- Body of a servo motor: holds the stator, carries the rear bearing and joins front shield to rear cover. 5,000 a year.
- Positions are behind the machine's mounting face, on the shaft's axis.
- Front shield: joint at 14 mm, spigot 132.96 mm; M5 screws at (±43, ±65) and (±65, ±43).
- Stator: steel, 132 mm across, from 46 to 96.8. Must not slip at 23.2 Nm, from 0 to 125 °C. A 4 mm radial dowel sets its angle.
- Rear bearing: in a steel ring, 58 mm outside, from 115 to 132; 581 N radial. It must run true to stator and shield. A wave spring behind it presses on the housing at 132 with 150 N.
- Cover: joint at 133, bore 131 mm, M4 screws at (±65, ±29); dust-tight.
- Encoder plate: M3 screws at (±33, 0), plane at 138.
- The winding's plug headers, 24 × 8 and 8 × 5.4 mm, pass to the rear, 44.5 and 55.3 mm from the axis, 60 degrees up from the dowel.
- The earth lead ends in an M4 ring lug under the cover.
- M10 cap screws clamp the flange on a 165 mm circle, heads toward the housing.
- Width up to 160 mm.

Everything that must run true belongs in one piece, so I cast the rear wall and its bearing hub with the body, in A380, round the steel ring. Spigot bore, stator seat and bearing seat are then bored in one chucking.

The stator seat is 131.8 mm, a shrink fit of 0.2. Aluminium gives up 0.0013 mm a kelvin against steel, so 0.06 still grips at 125 °C. The stack stops on a shoulder at 96.8.

Reliefs in the four corners clear the flange screws' heads, and the four slides of the die meet there. Tapered pockets core the ribs to keep the walls even. They stay outside the wall that grips the stator, which is 3.1 mm at its thinnest.

Six ribs brace the bearing hub from the rear wall. A window beside it passes the winding's two headers. The rear spigot, 130.96 mm, carries an O-ring groove, and the front bore has a long chamfer so that the shield's O-ring enters uncut.

The model, in CadQuery:

```python
"""Housing."""

from math import cos, radians, sin, tan
import cadquery as cq

FRAME = 143.5
HALF = FRAME / 2
FLANGE_T = 14
STOCK = 0.5  # machining stock on the die castings
LEAD_IN, SEAL_LEAD = 0.5, 1.2  # chamfers; their length where an O-ring passes
DRAFT_IN = 2
DRAFT_SHORT = 3
SHIELD_SCREW = (43, 65)
SHIELD_SPIGOT_D, SPIGOT_PLAY = 133, 0.04
GLAND_W = 2
GLAND_DEPTH = 1.15
REAR_OD = 52
REAR_W = 15
REAR_Z = 115
REAR_SEAT_OD = 58
FLOOR_STOCK = 0.8
ANCHOR_W, ANCHOR_DEPTH = 4, 1
WAVE_H = 2
POCKET_Z = REAR_Z + REAR_W + WAVE_H
COVER_Z = 133
RELIEF, RELIEF_R = 49, 8
FLAT_HALF, GROOVE_EDGE, GROOVE_DEPTH = 17.5, 35, 5
GROOVE_RUN_OUT, GROOVE_END = 11, 132
CAST_BORE, BORE_DRAFT, STATOR_SEAT_Z = 132.2, 0.9, 45
TOP_CORE, SIDE_CORE = [(44.5, 67.5), (24.5, 67.5), (44.5, 56.5)], [(56.2, 44), (62.2, 35), (67, 39.5), (67, 44)]  # the eight ribs are cored from the rear, outside the wall that grips the stator: centres of the corners
RIB_CORE_Z, RIB_CORE_R = 32.5, 2.5
FRONT_CORE, FRONT_CORE_Z, FRONT_CORE_R = [(24.5, 66.7), (35.5, 62), (35.5, 66.7)], 29.5, 2.2  # beside the screws, under the flange
FRONT_PINS, FRONT_PIN_L = [(43.5, 57), (57, 43.5), (62, 36)], 14
REAR_PIN, REAR_PIN_L = (66.6, 20), 11  # under the cover, where the groove runs out
REAR_WALL_Z, REAR_HUB_D, REAR_HUB_END, SHAFT_HOLE = 129.5, 64, 135, 36
COVER_SPIGOT_D, SPIGOT_END, COVER_GLAND_Z = 131, 138, 134.3
WINDOW = [(14.5, 38.3, 2.5), (14.5, 51, 3), (6, 59.2, 3)]  # half the window for the two headers, along the first tooth
EARTH_R, EARTH_ANGLE = 50, 30
COVER_END = 166
COVER_SCREWS = [(i * 65, j * 29) for i in (1, -1) for j in (1, -1)]
FIRST_TOOTH = 60
STACK_Z, STACK_L = 46, 50.8
STACK_END = STACK_Z + STACK_L
STATOR_D = 132
SHRINK_FIT = 0.2
DOWEL_D = 4
DOWEL_L = 8
DOWEL_Z = STATOR_SEAT_Z + 4
DOWEL_R = HALF - DOWEL_L
PLATE_SCREWS = [(33, 0), (-33, 0)]
TAP_DRILL = {3: 2.5, 4: 3.3, 5: 4.2, 10: 8.5}
TAPPED = {3: (6.5, 7.5), 4: (8.5, 10), 5: (12, 14.5)}


def polar(r, angle):
    return r * cos(radians(angle)), r * sin(radians(angle))


def lean(depth, angle):
    """How far a drafted wall leans over its depth."""
    return depth * tan(radians(angle))


def outline(corners):
    """A closed sketch through (u, v) or (u, v, corner radius)."""
    points = [c[:2] for c in corners]
    sketch = cq.Sketch().polygon(points + points[:1])
    for u, v, radius in (c for c in corners if len(c) == 3):
        sketch = sketch.reset().vertices(cq.NearestToPointSelector((u, v, 0))).fillet(radius)
    return sketch.reset()


def turned(corners):
    """A solid of revolution about the Z axis, from (radius, z) corners."""
    return cq.Workplane("XZ").placeSketch(outline(corners)).revolve(360, (0, 0, 0), (0, 1, 0))


def both_sides(corners):
    """Corners on the +x side, followed by their mirror images."""
    return corners + [(-c[0], *c[1:]) for c in reversed(corners)]


def above_and_below(corners):
    """Corners on the +y side, preceded by their mirror images."""
    return [(c[0], -c[1], *c[2:]) for c in reversed(corners)] + corners


def gland(radius, z):
    """Corners of an O-ring groove in a spigot, with z rising."""
    return [(radius, z), (radius - GLAND_DEPTH, z), (radius - GLAND_DEPTH, z + GLAND_W), (radius, z + GLAND_W)]


def tapped_hole(size):
    """A blind tapped hole from z = 0 along +z, the thread at its major diameter."""
    thread, drilled = TAPPED[size]
    core = TAP_DRILL[size] / 2
    return turned([(0, 0), (size / 2, 0), (size / 2, thread), (core, thread), (core, drilled), (0, drilled + 0.6 * core)]).val()


def facing_rearward(points, z):
    return [cq.Location((x, y, z)) for x, y in points]


def facing_forward(points, z):
    return [cq.Location((x, y, z), (180, 0, 0)) for x, y in points]


def copies(shape, places):
    """The shape, repeated at each place."""
    return cq.Workplane().newObject([shape.moved(place) for place in places])


def beside_corners(x, y):
    """Eight points, one on each side of each corner."""
    return [(i * a, j * b) for i, j in ((1, 1), (-1, 1), (-1, -1), (1, -1)) for a, b in ((y, x), (x, y))[::i * j]]


SHIELD_SCREWS = beside_corners(*SHIELD_SCREW)
RELIEF_LEAN = lean(HALF - RELIEF, DRAFT_IN) / 2
CORNER_RELIEF = [(HALF, RELIEF - RELIEF_LEAN, 2.5), (RELIEF + RELIEF_LEAN, RELIEF + RELIEF_LEAN, RELIEF_R), (RELIEF - RELIEF_LEAN, HALF, 4)]
EARTH_AT = polar(EARTH_R, EARTH_ANGLE)


def groove_section(z, width=1, depth=1):
    """The upper groove of one side, narrowed about its middle; its flanks run on a fifth past the face."""
    middle, half = (FLAT_HALF + GROOVE_EDGE) / 2, width * (GROOVE_EDGE - FLAT_HALF) / 2
    x, y = HALF - depth * GROOVE_DEPTH, middle + half - 2 * width
    rims = [(HALF + (HALF - x) / 5, rim + (rim - y) / 5) for rim in (middle - half, middle + half)]
    return outline([rims[0], (x, y, 2 * width), rims[1]]).moved(cq.Location((0, 0, z)))


def side_grooves():
    """The two grooves of one side. Each runs out like a spoon, in half an ellipse."""
    start = GROOVE_END - GROOVE_RUN_OUT
    sections = [groove_section(start + GROOVE_RUN_OUT * along, wide, wide ** 2) for wide, along in (polar(1, angle) for angle in range(0, 90, 13))]
    run_out = cq.Workplane().placeSketch(*sections).loft()
    groove = cq.Workplane().placeSketch(groove_section(0)).extrude(start)
    return groove.union(run_out).mirror("XZ", union=True)


def tapered_core(corners, radius, mouth, floor, draft):
    """A core that narrows from its mouth to its floor, round the centres of its corners."""
    return (
        cq.Workplane(origin=(0, 0, mouth))
        .polyline(corners).close()
        .offset2D(radius)
        .extrude(floor - mouth, taper=draft)
        .faces(">Z" if floor > mouth else "<Z").edges().chamfer(0.5)
    )


def rib_cores():
    """The tapered pockets that keep the walls of the ribs even."""
    front, back = FLANGE_T - STOCK, COVER_Z + STOCK
    front_pin = cq.Solid.makeCone(2.4, 2.4 - lean(FRONT_PIN_L, DRAFT_SHORT), FRONT_PIN_L)
    rear_pin = cq.Solid.makeCone(2, 2 - lean(REAR_PIN_L, DRAFT_SHORT), REAR_PIN_L)
    return (
        tapered_core(TOP_CORE, RIB_CORE_R, back, RIB_CORE_Z, BORE_DRAFT)
        .union(tapered_core(SIDE_CORE, RIB_CORE_R, back, RIB_CORE_Z, BORE_DRAFT))
        .union(tapered_core(FRONT_CORE, FRONT_CORE_R, front, FRONT_CORE_Z, DRAFT_SHORT))
        .union(copies(front_pin, facing_rearward(FRONT_PINS, front)))
        .union(copies(rear_pin, facing_forward([REAR_PIN], back)))
        .mirror("XZ", union=True)
        .mirror("YZ", union=True)
    )


def housing_casting():
    """The housing as it leaves the die, round the steel seat of the floating bearing. Four slides form its outside."""
    front, back = FLANGE_T - STOCK, COVER_Z + STOCK
    hub, lip, mouth = REAR_HUB_D / 2, COVER_SPIGOT_D / 2 + STOCK, CAST_BORE / 2
    bore = mouth - lean(REAR_WALL_Z - front, BORE_DRAFT)
    rib = (
        cq.Workplane("YZ", origin=(hub - 1, 0, 0))
        .placeSketch(outline(both_sides([(3.6, REAR_WALL_Z + 0.5), (1.75, REAR_WALL_Z - 0.4, 1), (1.3, REAR_WALL_Z - 8, 0.8)])))
        .extrude(mouth - hub + 1)
    )
    casting = (
        cq.Workplane(origin=(0, 0, front))
        .placeSketch(outline(both_sides(above_and_below(CORNER_RELIEF))))
        .extrude(back - front)
    )
    grooves = side_grooves()
    casting = casting.cut(grooves).cut(grooves.rotate((0, 0, 0), (0, 0, 1), 180))
    casting = casting.union(turned([(hub - 1, back), (hub - 4, REAR_HUB_END), (0, REAR_HUB_END), (0, back)]))  # back of the hub
    casting = casting.union(turned([(lip - 5.3, back - 1), (lip - 5.3, back), (lip - 4.5, back + 0.8), (lip - 4.2, SPIGOT_END + STOCK),
                                    (lip - 0.2, SPIGOT_END + STOCK), (lip, back), (lip, back - 1)]))  # spigot for the cover
    casting = casting.cut(turned([(0, front), (mouth, front), (bore, REAR_WALL_Z, 1.5), (hub + 0.7, REAR_WALL_Z, 1.5), (hub, REAR_Z + 1), (hub - 1, REAR_Z),
                                  (REAR_OD / 2 + 1, REAR_Z), (REAR_OD / 2 + 1, POCKET_Z - FLOOR_STOCK), (SHAFT_HOLE / 2, POCKET_Z - FLOOR_STOCK),
                                  (SHAFT_HOLE / 2 + 0.3, REAR_HUB_END), (0, REAR_HUB_END)]))  # the room, with the hub on its rear wall
    for i in range(6):  # six ribs brace the hub
        casting = casting.union(rib.rotate((0, 0, 0), (0, 0, 1), EARTH_ANGLE + 60 * i))
    # bosses for the earth lug and the encoder plate
    bosses = [EARTH_AT, *PLATE_SCREWS]
    casting = casting.union(copies(cq.Solid.makeCone(4.5, 4.2, SPIGOT_END - COVER_Z), facing_rearward(bosses, back)))
    casting = casting.union(copies(cq.Solid.makeCone(4, 3.7, 4), facing_forward(bosses, REAR_WALL_Z)))
    window = (
        cq.Workplane(origin=(0, 0, back))
        .placeSketch(outline(both_sides(WINDOW)))
        .extrude(REAR_WALL_Z - back, taper=-DRAFT_SHORT)
        .rotate((0, 0, 0), (0, 0, 1), FIRST_TOOTH - 90)
    )
    casting = casting.cut(window)  # window for the headers
    casting = casting.cut(rib_cores())
    # cored leads for the tap drills
    casting = casting.cut(copies(cq.Solid.makeCone(1.95, 1.35, 11), facing_rearward(SHIELD_SCREWS, front)))
    casting = casting.cut(copies(cq.Solid.makeCone(1.6, 1.2, 8), facing_forward(COVER_SCREWS, back)))
    return casting.cut(make_rear_bearing_seat().translate((0, 0, REAR_Z)))


def bearing_seat(bore, outside, width):
    """A steel ring, knurled and grooved outside so that the casting keys onto it."""
    a, b, groove = bore / 2, outside / 2, (width - ANCHOR_W) / 2
    return turned([(a + LEAD_IN, 0), (b, 0), (b, groove), (b - ANCHOR_DEPTH, groove), (b - ANCHOR_DEPTH, groove + ANCHOR_W), (b, groove + ANCHOR_W), (b, width), (a, width), (a, LEAD_IN)])


def make_rear_bearing_seat():
    return bearing_seat(REAR_OD, REAR_SEAT_OD, POCKET_Z - REAR_Z)


mouth, seat, lip = SHIELD_SPIGOT_D / 2, (STATOR_D - SHRINK_FIT) / 2, (COVER_SPIGOT_D - SPIGOT_PLAY) / 2
housing = housing_casting()
housing = housing.cut(turned([(0, 0), (FRAME, 0), (FRAME, FLANGE_T), (mouth + LEAD_IN, FLANGE_T), (mouth, FLANGE_T + SEAL_LEAD), (mouth, STATOR_SEAT_Z - 2),
                              (seat, STATOR_SEAT_Z), (seat, STACK_END), (0, STACK_END)]))  # joint face, spigot bore, stator seat and its shoulder
housing = housing.cut(cq.Workplane().circle(REAR_OD / 2 + 1).extrude(POCKET_Z))  # floor for the wave spring
housing = housing.cut(turned([(FRAME, COVER_Z), (lip, COVER_Z), *gland(lip, COVER_GLAND_Z), (lip, SPIGOT_END - LEAD_IN), (lip - LEAD_IN, SPIGOT_END),
                              (0, SPIGOT_END), (0, COVER_END), (FRAME, COVER_END)]))  # joint face and spigot toward the cover, and the bosses
housing = housing.cut(copies(tapped_hole(5), facing_rearward(SHIELD_SCREWS, FLANGE_T)))
housing = housing.cut(copies(tapped_hole(4), facing_forward(COVER_SCREWS, COVER_Z) + facing_forward([EARTH_AT], SPIGOT_END)))
housing = housing.cut(copies(tapped_hole(3), facing_forward(PLATE_SCREWS, SPIGOT_END)))
housing = housing.cut(cq.Workplane("YZ", origin=(DOWEL_R, 0, DOWEL_Z)).circle(DOWEL_D / 2).extrude(HALF))  # reamed for the stator's dowel

result = housing
```
